- Links a robot's shoulder and elbow, whose parallel axes are 730 mm apart. Six lines of 5 to 11 mm climb inside it.
- Datum: shoulder axis, robot's middle plane; the arm stands to the right.
- Shoulder reducer: output face at 112 mm, 160 mm pilot, 10 mm dowel, eight M12 on 136 at 65 kN each. Its 221 mm case starts at 62.
- Elbow reducer: output face at 106 mm, 106 mm pilot, 6 mm dowel, eight M10 on 84 at 45 kN each. Its 159 mm case starts at 70.
- Peak torques: 3,060 N m at the shoulder, 1,029 at the elbow.
- End stops: shoulder buffers strike the arm with 26 kN, 158 mm above the axis. The arm carries two elbow buffers with M8 studs.
- Two cable guides sit inside, each on two M5 screws 18 mm apart: 98 mm above the shoulder axis and 69 mm below the elbow's. Each reducer is greased through an M6 nipple, 35 mm ahead of the shoulder axis and 21 mm ahead of the elbow's. An M5 screw on the shoulder axis takes the earth lead. Each hub has a 4 mm hole for the gauge that sets its joint to zero.
- The shoulder motor lifts it, so weight counts.
- IP54; 300 a year.

A closed box section is light and stiff in twist, and the lines can climb inside it. A356, sand cast with three cores and treated to T6, gives that shape with 10 mm walls. At 400 mm from the shoulder axis the section is 102 x 173 mm.

- Each end has a hub that reaches over its reducer and hides it. The hubs are 250 and 184 mm across.
- The output screws clamp floors 20 and 17 mm thick. Pockets in the outer face let the key in and the lines out.
- An M12 head at 65 kN would press 585 MPa into metal that yields at 180. The floors are therefore faced 158 and 102 mm wide, for steel rings under the heads.
- The pilots centre the arm. The dowels sit in slots that point at the axis and only set the angle.
- The stop lugs are cast on.
- The groove down the outer face, 1.5 mm deep, is not cast: it would lock the pattern in the sand. A 6 mm ball cutter mills it.
- Both hubs are machined in one set-up, which keeps the axes parallel.

The model, in CadQuery:

```python
"""Lower arm."""

import math
import cadquery as cq


class Cycloid:
    def __init__(self, d, flange, spigot, case_h, output, height, screw, out_circle, out_count, out_screw, dowel):
        self.d, self.flange, self.spigot, self.case_h = d, flange, spigot, case_h
        self.output, self.height, self.screw = output, height, screw
        self.out_circle, self.out_count, self.out_screw, self.dowel = out_circle, out_count, out_screw, dowel


class Lug:
    def __init__(self, rear, front, y, r, buffer_y, buffer_r):
        self.rear, self.front, self.y, self.r = rear, front, y, r
        self.buffer_y, self.buffer_r = buffer_y, buffer_r


ARM_LENGTH = 730
STOCK, DRAFT, PRINT = 3, 1.5, 25  # machining stock, draft and core print of the castings
SLIDE = 0.02
DOWEL_FLOAT = 1  # to either side of a dowel along its slot
RUNNING_GAP = 2  # from the end of a reducer's case to the faced rim that turns against it
PITCH = {3: 0.5, 4: 0.7, 5: 0.8, 6: 1, 8: 1.25, 10: 1.5, 12: 1.75}
TAP_DRILL = {3: 2.5, 4: 3.3, 5: 4.2, 6: 5, 8: 6.8, 10: 8.5, 12: 10.2}
CLEAR = {3: 3.4, 4: 4.5, 5: 5.5, 6: 6.6, 8: 9, 10: 11, 12: 13.5, 16: 18}
COUNTERBORE = {4: 8, 5: 10, 6: 11, 8: 15, 10: 18, 12: 20}
DRILL_POINT, JIG_POINT = 140, 118
ZERO_D, ZERO_DEPTH = 4, 5  # a two-pin gauge drops into the pair of holes across a joint when that axis is at zero
BIG_CYCLOID = Cycloid(d=221, flange=18, spigot=186, case_h=42, output=160, height=50, screw=10, out_circle=136, out_count=8, out_screw=12, dowel=10)  # RV-125N size
ELBOW_CYCLOID = Cycloid(d=159, flange=14, spigot=124, case_h=29, output=106, height=36, screw=6, out_circle=84, out_count=8, out_screw=10, dowel=6)  # RV-42N size
GREASE_INLET = {BIG_CYCLOID: (35, 0), ELBOW_CYCLOID: (21, 0)}  # in the lower arm's hubs; the outlets are over the motors, on the other side of the gears
ELBOW_BUFFER = (8, 13)  # stud and depth of its thread
FOOT = 430
SHOULDER_SEAT = -62
GUIDE_SCREWS = 18
SHOULDER_FACE = SHOULDER_SEAT - BIG_CYCLOID.height
ELBOW_SEAT = -70
ELBOW_FACE = ELBOW_SEAT - ELBOW_CYCLOID.height
ARM_FOOT_R, ARM_HEAD_R, ARM_WALL = 114, 84, 10
FOOT_HUB_R, HEAD_HUB_R, FOOT_FLOOR, HEAD_FLOOR = 125, 92, -142, -130
FOOT_GRIP, HEAD_GRIP, FOOT_GUIDE_Z, HEAD_GUIDE_Z = 20, 17, 98, -69
ARM_ROWS = [(0, 132, 222, -ARM_FOOT_R, ARM_FOOT_R, 168, 5, 3), (80, 139, 246, -111, 108, 174, 5, 2.7), (160, 146, 260, -108, 99, 180, 5, 2.5), (260, 151, 265, -105, 86, 184, 5, 2.4),
            (400, 152, 254, -101, 72, 182, 5, 2.4), (540, 142, 230, -93, 70, 170, 5, 2.5), (640, 120, 198, -88, 82, 150, 5, 2.8), (ARM_LENGTH, 98, 164, -ARM_HEAD_R, ARM_HEAD_R, 124, 5, 3.4)]
FOOT_POCKET, HEAD_POCKET, POCKET_RIM = (81, 128, 30), (60, -92, 30), (62, -101, 30)  # radius at the axis, place and radius of the tip
TIE_PADS, INNER_PADS = [(244, 264), (584, 217)], [(290, 152), (490, 146)]
SHOULDER_LUG, ELBOW_LUG = Lug(-22, 46, -82, 180, -108, 158), Lug(-20, 17, -76, 136, -97, 115)
REAR_LUG_X, REAR_LUG_TOP, REAR_LUG = -112, 21, (46, 32)  # behind the head, for the buffer of the elbow's upward limit
LUG_BLEND, PAD_THREADS = 46, 34
CREASE, CREASE_R, CREASE_DEPTH = [(60, 630), (37, 592), (6, 525), (-23, 445), (-47, 364), (-66, 290), (-76, 240)], 3, 1.5
ELBOW_ZERO = 110


def facing(origin, out, across=None):
    """The plane of a face that looks toward out. Its x is the piece's X, or Y on a face that looks along X."""
    return cq.Plane(origin, across or ((0, 1, 0) if out[0] else (1, 0, 0)), out)


UP, LEFT, RIGHT, FORWARD, BACK = (0, 0, 1), (0, 1, 0), (0, -1, 0), (1, 0, 0), (-1, 0, 0)


def raised(on, height):
    """The same plane, moved along its normal."""
    return cq.Plane(on.origin + on.zDir * height, on.xDir, on.zDir)


def polar(r, angle):
    return r * math.cos(math.radians(angle)), r * math.sin(math.radians(angle))


def circle_of(d, count, start=None):
    """Holes on a pitch circle; they straddle the x axis unless the first one's angle is given."""
    return [polar(d / 2, (180 / count if start is None else start) + k * 360 / count) for k in range(count)]


def lean(height, angle=DRAFT):
    return abs(height) * math.tan(math.radians(angle))


def polygon(points):
    """An outline through (x, y) or (x, y, radius of that corner)."""
    wire = cq.Wire.makePolygon([cq.Vector(p[0], p[1], 0) for p in points], close=True)
    for p in points:
        if len(p) > 2:
            place = cq.Vector(p[0], p[1], 0)
            corner = min(wire.Vertices(), key=lambda v: (v.Center() - place).Length)
            wire = wire.fillet2D(p[2], [corner])
    return wire


def round_box(w, h, r, x=0, y=0):
    wire = cq.Workplane("XY").center(x, y).rect(w, h).val()
    return wire.fillet2D(r, wire.Vertices())


def wrap(*discs):
    """The outline of a band round discs (x, y, r), which are listed anticlockwise."""
    leaves = [math.degrees(math.atan2(b[1] - a[1], b[0] - a[0]) - math.acos((a[2] - b[2]) / math.dist(a[:2], b[:2]))) for a, b in zip(discs, discs[1:] + discs[:1])]
    on = lambda disc, angle: cq.Vector(*disc[:2], 0) + cq.Vector(*polar(disc[2], angle), 0)
    edges = []
    for k, disc in enumerate(discs):
        start, end = leaves[k - 1], leaves[k]
        edges.append(cq.Edge.makeThreePointArc(on(disc, start), on(disc, start + (end - start) % 360 / 2), on(disc, end)))
        edges.append(cq.Edge.makeLine(on(disc, end), on(discs[(k + 1) % len(discs)], end)))
    return cq.Wire.assembleEdges(edges)


def spin(on, profile):
    """Revolves (radius, height) or (radius, height, fillet) about the normal of a plane."""
    upright = cq.Plane(on.origin, on.xDir, on.yDir * -1)
    face = cq.Face.makeFromWires(polygon(profile).moved(cq.Location(upright)))
    return cq.Solid.revolve(face, 360.0, on.origin, on.origin + on.zDir)


def rod(on, d, low, high, at=(0, 0)):
    """A cylinder along the normal of a plane, from one height to another."""
    return cq.Workplane(raised(on, low)).center(*at).circle(d / 2).extrude(high - low)


def prism(on, outline, low, high):
    face = cq.Face.makeFromWires(outline.moved(cq.Location(raised(on, low))))
    return cq.Solid.extrudeLinear(face, on.zDir * (high - low))


def taper(on, *levels):
    """A drafted body through (height, outline)."""
    return cq.Solid.makeLoft([outline.moved(cq.Location(raised(on, z))) for z, outline in levels], True)


def lens(on, w, h, r, below, above, x=0, y=0, angle=2 * DRAFT):
    """A rounded block with draft to both sides of the mould's parting."""
    level = lambda z: (z, round_box(w - 2 * lean(z, angle), h - 2 * lean(z, angle), r, x, y))
    return taper(on, *[level(z) for z in sorted({below, 0, above})])


def section(x, y0, y1, z0, z1, widest, n0, n1):
    """The outline of a casting across X. It parts at z = 0 and leans in from there; n: 2 an ellipse, 5 nearly square."""
    edges = []
    for high in (z1, z0):
        fine = []
        for k in range(401):
            cos, sin = math.cos(k * math.pi / 400), math.sin(k * math.pi / 400) if k < 400 else 0
            half, n = (y1 - widest, n1) if cos > 0 else (widest - y0, n0)
            rise = sin ** (2 / n)
            fine.append(cq.Vector(x, widest + math.copysign((half - lean(high, 2) * rise) * abs(cos) ** (2 / n), cos), high * rise))
        run = [0]
        for a, b in zip(fine, fine[1:]):
            run.append(run[-1] + (b - a).Length)
        points = [fine[0]]
        for k in range(1, 14):
            s = run[-1] * k / 14
            i = max(j for j, length in enumerate(run) if length <= s)
            points.append(fine[i] + (fine[i + 1] - fine[i]) * ((s - run[i]) / (run[i + 1] - run[i])))
        points.append(fine[-1])
        ways = [cq.Vector(0, -lean(high, 2), way * high).normalized() * (run[-1] / 14) for way in (1, -1)]
        edges.append(cq.Edge.makeSpline(points, tangents=ways, parameters=list(range(15)), scale=False))
    return cq.Wire.assembleEdges(edges)


def even(rows, count):
    """Rows at even steps, on curves that pass through the given ones and never overshoot them."""
    steps = [math.hypot(b[0] - a[0], max(abs(v - u) for u, v in zip(a[1:5], b[1:5]))) for a, b in zip(rows, rows[1:])]
    rates = [[(v - u) / h for u, v in zip(a, b)] for a, b, h in zip(rows, rows[1:], steps)]
    slopes = [rates[0], *([2 * p * q / (p + q) if p * q > 0 else 0 for p, q in zip(a, b)] for a, b in zip(rates, rates[1:])), rates[-1]]
    out = []
    for i in range(count):
        s, k = i * sum(steps) / (count - 1), 0
        while k < len(steps) - 1 and s > steps[k]:
            s, k = s - steps[k], k + 1
        t, h = s / steps[k], steps[k]
        out.append([(1 + 2 * t) * (1 - t) ** 2 * a + t * (1 - t) ** 2 * h * p + t * t * (3 - 2 * t) * b + t * t * (t - 1) * h * q for a, b, p, q in zip(rows[k], rows[k + 1], slopes[k], slopes[k + 1])])
    return out


def inside(rows, wall):
    return [(x, y0 + wall, y1 - wall, z0 + wall, z1 - wall, *rest) for x, y0, y1, z0, z1, *rest in rows]


def flowing(rows, at, count=14):
    return cq.Solid.makeLoft([section(*row).moved(cq.Location(at)) for row in even(rows, count)])


def bore(on, d, depth, stock=0, lead=0):
    r = d / 2
    mouth = [(r + lead, 0), (r, -lead)] if lead else [(r, stock)]
    return spin(on, [(0, stock), *mouth, (r, -depth), (0, -depth)])


def pilot_of(kind, d, depth):
    """Size and depth of the drill that goes before a tap or reamer."""
    if kind == "tap":
        return TAP_DRILL[d], depth + 2 * PITCH[d]
    return (d - 0.2, depth + 0.5) if kind == "ream" else (d, depth)


def point_of(d, angle=DRILL_POINT):
    return d / 2 / math.tan(math.radians(angle / 2))


def holes(on, at, kind, d, depth, point=DRILL_POINT):
    r, (pilot, deep) = d / 2, pilot_of(kind, d, depth)
    step = [(pilot / 2, -depth), (pilot / 2, -deep)] if pilot < d else []
    hole = spin(cq.Plane.named("XY"), [(0, 0), (r, 0), (r, -depth), *step, (0, -deep - point_of(pilot, point))])
    return cq.Compound.makeCompound([hole.moved(cq.Location(on) * cq.Location(cq.Vector(x, y, 0))) for x, y in at])


ORIGIN = (0, 0, 0)
SIDE = facing(ORIGIN, RIGHT)  # seen from the right: x forward, y up
ALONG = facing(ORIGIN, FORWARD)  # seen from the front: x to the left, y up
ALONG_ARM = cq.Plane(ORIGIN, UP, FORWARD)
ARM_FOOT, ARM_HEAD = facing(ORIGIN, LEFT), facing((0, 0, ARM_LENGTH), LEFT)
FOOT_GUIDE = facing((0, FOOT_FLOOR - 12, FOOT_GUIDE_Z), RIGHT)
HEAD_GUIDE = facing((0, HEAD_FLOOR - 6, ARM_LENGTH + HEAD_GUIDE_Z), RIGHT, BACK)
POCKET_MOUTH = cq.Plane((0, -ARM_ROWS[-1][2], ARM_LENGTH), FORWARD, (0, *polar(1, 160)))  # lies on the arm's outer face
ARM_EARTH = facing((0, SHOULDER_FACE - FOOT_GRIP, 0), RIGHT)


def turned_round(on):
    """The same plane, looking the other way."""
    return cq.Plane(on.origin, on.xDir, on.zDir * -1)


def output_holes(unit):
    return circle_of(unit.out_circle, unit.out_count)


def rim_of(unit):
    """How far a link's pilot reaches over a reducer's output."""
    return unit.height - unit.case_h - RUNNING_GAP


def dowel_slot(on, circle, dowel, depth):
    """A pilot centres the link; its dowel only sets the angle, in a slot that points at the axis"""
    return cq.Workplane(on).center(circle / 2, 0).slot2D(dowel + 2 * DOWEL_FLOAT, dowel + SLIDE).extrude(-depth)


def output_seat(on, unit):
    """Where a link lies on a reducer's output"""
    rim = raised(on, rim_of(unit))
    return [bore(rim, unit.spigot + 6, 0, STOCK + 2), bore(rim, unit.output, rim_of(unit), lead=1),
            dowel_slot(on, unit.out_circle, unit.dowel, unit.dowel + 1)]


def zero_mark(origin, out):
    """One hole of the pair by which an axis is mastered."""
    return holes(facing(origin, out), [(0, 0)], "ream", ZERO_D, ZERO_DEPTH, JIG_POINT)


def elbow_zero(r, y, z):
    u, v = polar(1, ELBOW_ZERO)
    return zero_mark((r * u, y, z + r * v), (u, 0, v))


def lug_angles(lug):
    """Where the rear and the front face of a lug stand, if they point at its axis."""
    return [math.degrees(math.atan2(x, lug.buffer_r)) for x in (lug.rear, lug.front)]


def buffer_threads(faces, buffer):
    stud, thread = buffer
    return [holes(on, [(0, 0)], "tap", stud, thread) for on in faces]


def guide_screws():
    return [(-GUIDE_SCREWS / 2, 0), (GUIDE_SCREWS / 2, 0)]


def arm_rows(wall=0):
    """The arm's rows with both round ends."""
    def end(row, radius, way, inner, outer):
        x, y0, y1, _, _, widest, n0, n1 = row
        for f in (0.9, 0.72, 0.5, 0.3, 0.12):
            s = math.sqrt(1 - f * f)
            yield x + way * (radius - wall) * s, y0 + wall + inner * s, y1 - wall + outer * s, -(radius - wall) * f, (radius - wall) * f, widest + (inner + outer) / 2 * s, n0, n1
    return [*reversed(list(end(ARM_ROWS[0], ARM_FOOT_R, -1, -2, -26))), *inside(ARM_ROWS, wall), *end(ARM_ROWS[-1], ARM_HEAD_R, 1, -8, -18)]


def stop_lug(lug, root, inner, z, way, r=10, more=0):
    """It stands above (1) or below (-1) the hub at that height, from the radius inner and from y = root."""
    return lens(ALONG, lug.y - root, lug.r - inner, r, lug.rear - more, lug.front + more, (lug.y + root) / 2, z + way * (lug.r + inner) / 2)


def arm_skin():
    skin = cq.Workplane(obj=flowing(arm_rows(), ALONG_ARM, 36))
    for on, r, seat, floor in ((ARM_FOOT, FOOT_HUB_R, SHOULDER_SEAT, FOOT_FLOOR - 20), (ARM_HEAD, HEAD_HUB_R, ELBOW_SEAT - 2, HEAD_FLOOR)):
        skin = skin.union(spin(on, [(0, seat + STOCK + 1), (r, seat + STOCK), (r, floor + 34, 30), (r - 22, floor), (0, floor)]))
    skin = skin.union(stop_lug(ELBOW_LUG, -138, HEAD_HUB_R - 18, ARM_LENGTH, -1))
    wedge = polygon([(0, 0), *[polar(FOOT, 90 - angle) for angle in lug_angles(SHOULDER_LUG)]])
    shoulder_lug = cq.Workplane(obj=stop_lug(SHOULDER_LUG, -170, FOOT_HUB_R - 24, 0, 1, 18, 10)).intersect(prism(SIDE, wedge, 0, FOOT))
    skin = skin.union(shoulder_lug)
    skin = skin.union(spin(facing((0, 0, SHOULDER_LUG.buffer_r), LEFT), [(0, -160), (LUG_BLEND + 22, -160), (LUG_BLEND, -140, 6), (0, -139)]))  # blend round the lug
    w, h = REAR_LUG
    rear_lug = lambda x, more: (REAR_LUG_X + x, round_box(w + 2 * more, h + 2 * more, 3, ELBOW_LUG.y - w / 2, ARM_LENGTH + REAR_LUG_TOP - h / 2))
    skin = skin.union(taper(ALONG, rear_lug(-21, -lean(21)), rear_lug(50, lean(50))))
    for z, y in TIE_PADS:
        skin = skin.union(lens(ALONG, 18, 16, 5, -26, 26, 4 - y, z, angle=4))
    for z, y in INNER_PADS:
        skin = skin.union(lens(ALONG, 12, 14, 3, -36, 6, -2 - y, z))
    return skin


def pocket_outline(pocket, z, less=0):
    radius, tip, tip_r = pocket
    return wrap((0, z, radius - less), (0, z + tip, tip_r - less))


def heads_d(unit):
    return unit.out_circle + COUNTERBORE[unit.out_screw] + (2 if unit == BIG_CYCLOID else 0)


def arm_room():
    """The hollow of the arm, open at its two pockets."""
    room = cq.Workplane(obj=flowing(arm_rows(ARM_WALL)[1:-1], ALONG_ARM, 26))
    for on, r, floor in ((ARM_FOOT, FOOT_HUB_R, FOOT_FLOOR), (ARM_HEAD, HEAD_HUB_R, HEAD_FLOOR)):
        room = room.cut(rod(on, 2 * r - 2, floor - 0.5, 0))
    room = (
        room.union(prism(SIDE, pocket_outline(FOOT_POCKET, 0), 170, 290))
        .union(prism(SIDE, pocket_outline(HEAD_POCKET, ARM_LENGTH), 146, 235))
        .union(taper(POCKET_MOUTH, *[(z, pocket_outline(POCKET_RIM, 0, less)) for z, less in ((-14, 4), (16, -14))]))  # the upper pocket's bevelled rim
        .union(rod(SIDE, 2 * FOOT_POCKET[0] - 2, -FOOT_FLOOR, 180))
        .union(prism(SIDE, pocket_outline((HEAD_POCKET[0], HEAD_GUIDE_Z, 33), ARM_LENGTH, 1), -HEAD_FLOOR, 150))
        .union(rod(SIDE, heads_d(BIG_CYCLOID) + 1, FOOT_GRIP + STOCK - SHOULDER_FACE, 180))
        .union(rod(SIDE, heads_d(ELBOW_CYCLOID) + 1, HEAD_GRIP + STOCK - ELBOW_FACE, 150, (0, ARM_LENGTH)))
    )
    for on in (FOOT_GUIDE, HEAD_GUIDE):
        room = room.cut(rod(on, 32, -16, 2))
    return room


def shroud_room(unit, seat, z):
    """The hollow in a hub that hides its reducer."""
    r, heads, face = unit.d / 2 + 4, seat - unit.flange - unit.screw - 3, seat - unit.height
    rim = face + rim_of(unit) + STOCK
    return spin(facing((0, 0, z), LEFT), [(0, seat + PRINT + 1), (r, seat + PRINT), (r, heads, 3), (unit.spigot / 2 + 4, heads), (unit.spigot / 2 + 4, rim, 2), (unit.output / 2 - STOCK, rim), (unit.output / 2 - STOCK, face + STOCK), (0, face + STOCK)])


ELBOW_BUFFERS = [cq.Plane((REAR_LUG_X, ELBOW_LUG.buffer_y, ARM_LENGTH + REAR_LUG_TOP), LEFT, (-polar(1, DRAFT)[1], 0, polar(1, DRAFT)[0])),
                 facing((ELBOW_LUG.front, ELBOW_LUG.buffer_y, ARM_LENGTH - ELBOW_LUG.buffer_r), FORWARD)]


def arm_cuts():
    cuts = [*buffer_threads(ELBOW_BUFFERS, ELBOW_BUFFER), holes(ARM_EARTH, [(0, 0)], "tap", 5, 10),
            zero_mark((FOOT_HUB_R, SHOULDER_SEAT - 10, 0), FORWARD), elbow_zero(HEAD_HUB_R, ELBOW_SEAT - 10, ARM_LENGTH)]
    for unit, hub, r, seat, end, grip in ((BIG_CYCLOID, ARM_FOOT, FOOT_HUB_R, SHOULDER_SEAT, SHOULDER_SEAT, FOOT_GRIP), (ELBOW_CYCLOID, ARM_HEAD, HEAD_HUB_R, ELBOW_SEAT, ELBOW_SEAT - 2, HEAD_GRIP)):
        face = raised(hub, seat - unit.height)
        heads = raised(turned_round(face), grip)
        cuts += [
            bore(raised(hub, end), 2 * r + 4, 0, STOCK + 2),  # end of the shroud
            *output_seat(face, unit),
            bore(heads, heads_d(unit), 0, STOCK + 1),  # seat of the screws' heads
            holes(heads, output_holes(unit), "drill", CLEAR[unit.out_screw], grip + 1),
            holes(heads, [GREASE_INLET[unit]], "tap", 6, grip + 2),  # grease inlet
        ]
    # threads for cable ties
    cuts += [holes(raised(SIDE, y + 5), [(way * PAD_THREADS / 2, z) for way in (1, -1)], "tap", 5, 9) for z, y in TIE_PADS]
    for on in (FOOT_GUIDE, HEAD_GUIDE):
        cuts += [bore(on, 34, 0, STOCK), holes(on, guide_screws(), "tap", 5, 9)]
    return cuts


def crease_path(skin):
    points = []
    for x, z in CREASE:
        start = cq.Vector(x, -FOOT, z)
        chord = cq.Edge.makeLine(start, cq.Vector(x, 0, z)).intersect(skin)
        point = min((v.Center() for v in chord.Vertices()), key=lambda p: p.y)
        normal = skin.facesIntersectedByLine(start, cq.Vector(*LEFT))[0].normalAt(point).normalized()
        points.append(point + normal * (CREASE_R - CREASE_DEPTH))
    return cq.Edge.makeSpline(points)


part = arm_skin()
path = crease_path(part.solids().val())
for room in (arm_room(), shroud_room(BIG_CYCLOID, SHOULDER_SEAT, 0), shroud_room(ELBOW_CYCLOID, ELBOW_SEAT, ARM_LENGTH)):
    part = part.cut(room)
for tool in arm_cuts():
    part = part.cut(tool)

tangent = path.tangentAt(0)
crease = cq.Plane(path.positionAt(0), tangent.cross(cq.Vector(*LEFT)), tangent)
part = part.cut(cq.Workplane(crease).circle(CREASE_R).sweep(path))
for end in (path.positionAt(0), path.positionAt(1)):
    part = part.cut(cq.Workplane("XY", origin=end.toTuple()).sphere(CREASE_R + 0.02))

result = part
```
